- Job: carries a robot arm's pedestal across the hull of a tracked carrier. 20 a year.
- Datum: the pedestal's axis, x across, y forward.
- Above: a pedestal flange, 270 mm across, with six M10 bolts on a 246 mm circle at 30°, 90° and so on, and two 8 mm dowels on that circle at 60° and 240°.
- Below: a 3 mm deck on the hull's flanges, with M6 nuts at x = ±150 and y = 0, ±60, ±120. A motor and its plug hang through the deck's 186 mm opening.
- Two M10 lifting eyes at x = ±112, y = −112, each carrying up to 110 kg.
- Load: 350 N m of tilting moment in any direction, 1,000 N m at peak.
- Room: tracks run at x = ±179, a hatch begins at y = 137, a cable gland at y = −144.
- Outdoors, and handled by fitters.

The moment has to travel from the pedestal's bolts to two rows of M6 screws 300 mm apart. At 1,000 N m each row pulls 3,333 N. From the outermost pedestal bolts, 43.5 mm away, that bends the plate with 145 N m. Less two bolt holes, the 270 mm wide section 10 mm thick has 4,170 mm³, so the stress is 35 MPa, and S235 has plenty in hand.

Tilted forward, the end screws see 1,000,000 × 120 / 72,000 = 1,670 N each, which suits M6.

Ten millimetres also gives the M10 bolts and lifting eyes a full diameter of thread, so no loose nuts are needed under the deck. The outline, 340 x 270 mm, stays inside the tracks and 2 mm short of the hatch.

The plate is flat, so it is laser-cut. Threads, dowel holes and screw holes are then drilled. The motor's well is 190 mm, 4 mm wider than the deck's opening. Well and outline have 0.5 mm chamfers on both faces, because hands meet them.

CAD program (build123d, mm):

```python
"""Arm plate."""

import math
from collections import namedtuple
from functools import cache
from build123d import *

HULL_HALF = 170
ARM_PLATE_THICK = 10                     # the plate that carries the arm across the hull
PITCH = {3: 0.5, 4: 0.7, 5: 0.8, 6: 1, 8: 1.25, 10: 1.5, 16: 2, 20: 1.5, 32: 1.5}     # M20 and M32: cable glands
CLEAR = {3: 3.4, 4: 4.5, 5: 5.5, 6: 6.6, 8: 9, 10: 11, 16: 17.5}
CAP_HEAD = {3: 5.5, 4: 7, 5: 8.5, 6: 10, 8: 13, 10: 16}       # ISO 4762
SUNK_HEAD = 2.24                         # ISO 10642, times the diameter
EDGE_BREAK, FINGER_HOLE = 0.5, 25        # chamfer of a cut edge that a hand meets, and the width from which a plate's openings have it
ADD, CUT = Mode.ADD, Mode.SUBTRACT
FLAT = Plane.XY


def outline(points, on=FLAT):
    """A sketch through corners (x, y); a third number rounds that corner, or chamfers it if negative."""
    points, corners = list(points), []
    for before, here, after in zip(points[-1:] + points[:-1], points, points[1:] + points[:1]):
        p, r = Vector(*here[:2]), here[2] if len(here) > 2 else 0
        u, v = ((Vector(*q[:2]) - p).normalized() for q in (before, after))
        half = math.radians(u.get_angle(v)) / 2
        if r > 0:
            corners.append([p + u * (r / math.tan(half)), p + (u + v).normalized() * (r / math.sin(half) - r), p + v * (r / math.tan(half))])
        else:
            corners.append([p - u * r, p - v * r] if r else [p])
    edges = []
    for corner, following in zip(corners, corners[1:] + corners[:1]):
        if len(corner) > 1:
            edges.append(Edge.make_three_point_arc(*corner) if len(corner) == 3 else Edge.make_line(*corner))
        if (corner[-1] - following[0]).length > 1e-6:
            edges.append(Edge.make_line(corner[-1], following[0]))
    return on * Face(Wire(edges))


def oblong(x0, x1, y0, y1, r=0):
    return [(x0, y0, r), (x1, y0, r), (x1, y1, r), (x0, y1, r)]


def turned(points, angle):
    c, s = math.cos(math.radians(angle)), math.sin(math.radians(angle))
    return [(p[0] * c - p[1] * s, p[0] * s + p[1] * c, *p[2:]) for p in points]


def circle_of(pcd, count, start=0):
    return [turned([(pcd / 2, 0)], start + k * 360 / count)[0] for k in range(count)]


def grid(xs, ys):
    return [(x, y) for x in xs for y in ys]


def pad(points, z0, z1, on=FLAT, mode=ADD):
    extrude(outline(points, on.offset(z0)), z1 - z0, dir=on.z_dir, mode=mode)


def rods(d, z0, z1, on=FLAT, mode=ADD, at=((0, 0),)):
    discs = [on.offset(z0) * Pos(x, y) * Face(Wire.make_circle(d / 2)) for x, y in at]
    extrude(discs, z1 - z0, dir=on.z_dir, mode=mode)


def open_rims(face):
    """The outline of a plate's face, and those of its openings that a finger enters."""
    return [face.outer_wire()] + [wire for wire in face.inner_wires() if min(tuple(wire.bounding_box().size)[:2]) > FINGER_HOLE]


def edges_broken(blank):
    """A cut plate with its open rims chamfered on both faces."""
    with BuildPart() as p:
        add(blank)
        chamfer([edge for face in p.faces().filter_by(FLAT) for wire in open_rims(face) for edge in wire.edges()], EDGE_BREAK)
    return p.part


Holes = namedtuple("Holes", "seats kind d depth head", defaults=[None])


def seats(on, z, points, way=1):
    """The mouths of holes at height z of a plane, each looking out of the metal."""
    return [Plane(on.from_local_coords((x, y, z)), on.x_dir, on.z_dir * way) for x, y in points]


def clearance(mouths, m, depth, head=None):
    """Holes for M-size screws; head: the depth of a counterbore, or "sunk"."""
    return Holes(mouths, "drill", CLEAR[m], depth, head and ((SUNK_HEAD * m + 0.4, "sunk") if head == "sunk" else (CAP_HEAD[m] + 1, head)))


def drill_depth(holes):
    """How deep the drill's full diameter goes."""
    return holes.depth + (3 * PITCH[holes.d] if holes.kind == "tap" else 1 if holes.kind == "pin" else 0)


def drill(*sets):
    for holes in sets:
        r, deep = holes.d / 2, drill_depth(holes)
        side = [(r, 0), (r, -holes.depth)]
        if holes.kind in ("tap", "pin"):
            core = r - (PITCH[holes.d] / 2 if holes.kind == "tap" else 0.1)
            side += [(core, -holes.depth), (core, -deep)]
            deep += core * math.tan(math.radians(20))
        if holes.head:
            rim, sink = holes.head[0] / 2, holes.head[1]
            side[:1] = [(rim, 0), (r, r - rim)] if sink == "sunk" else [(rim, 0), (rim, -sink), (r, -sink)]
        tool = Solid.revolve(outline([(0, 0), *side, (0, -deep)], Plane.XZ), 360, Axis.Z)
        add([tool.moved(seat.location) for seat in holes.seats], mode=CUT)


PEDESTAL_FLANGE_D = 270
PEDESTAL_PCD = 246
DOWEL_ANGLE = 60
PEDESTAL_BOLTS, PEDESTAL_DOWELS = circle_of(PEDESTAL_PCD, 6, 30), circle_of(PEDESTAL_PCD, 2, DOWEL_ANGLE)
DECK_SCREW_X = 150
ARM_PLATE_SCREWS = grid((-DECK_SCREW_X, DECK_SCREW_X), range(-120, 121, 60))      # through the deck into the hull's flanges
REAR_EYES = grid((-112, 112), [-112])
ARM_PLATE, MOTOR_WELL = oblong(-HULL_HALF, HULL_HALF, -PEDESTAL_FLANGE_D / 2, PEDESTAL_FLANGE_D / 2, 8), 186
ARM_PLATE_HOLES = (
    Holes(seats(FLAT, ARM_PLATE_THICK, PEDESTAL_BOLTS + REAR_EYES), "nut", 10, ARM_PLATE_THICK),
    clearance(seats(FLAT, ARM_PLATE_THICK, ARM_PLATE_SCREWS), 6, ARM_PLATE_THICK),
    Holes(seats(FLAT, ARM_PLATE_THICK, PEDESTAL_DOWELS), "ream", 8, ARM_PLATE_THICK))


def make_plate(points, thick, cuts=(), holes=()):
    """Flat sheet; cuts: (diameter, centres) or a list of corners."""
    with BuildPart() as p:
        pad(points, 0, thick)
        for cut in cuts:
            rods(cut[0], 0, thick, mode=CUT, at=cut[1]) if isinstance(cut, tuple) else pad(cut, 0, thick, mode=CUT)
        drill(*holes)
    return p.part


@cache
def arm_plate_blank():
    return make_plate(ARM_PLATE, ARM_PLATE_THICK, [(MOTOR_WELL + 4, [(0, 0)])], ARM_PLATE_HOLES)


@cache
def make_arm_plate():
    return edges_broken(arm_plate_blank())


result = make_arm_plate()
```
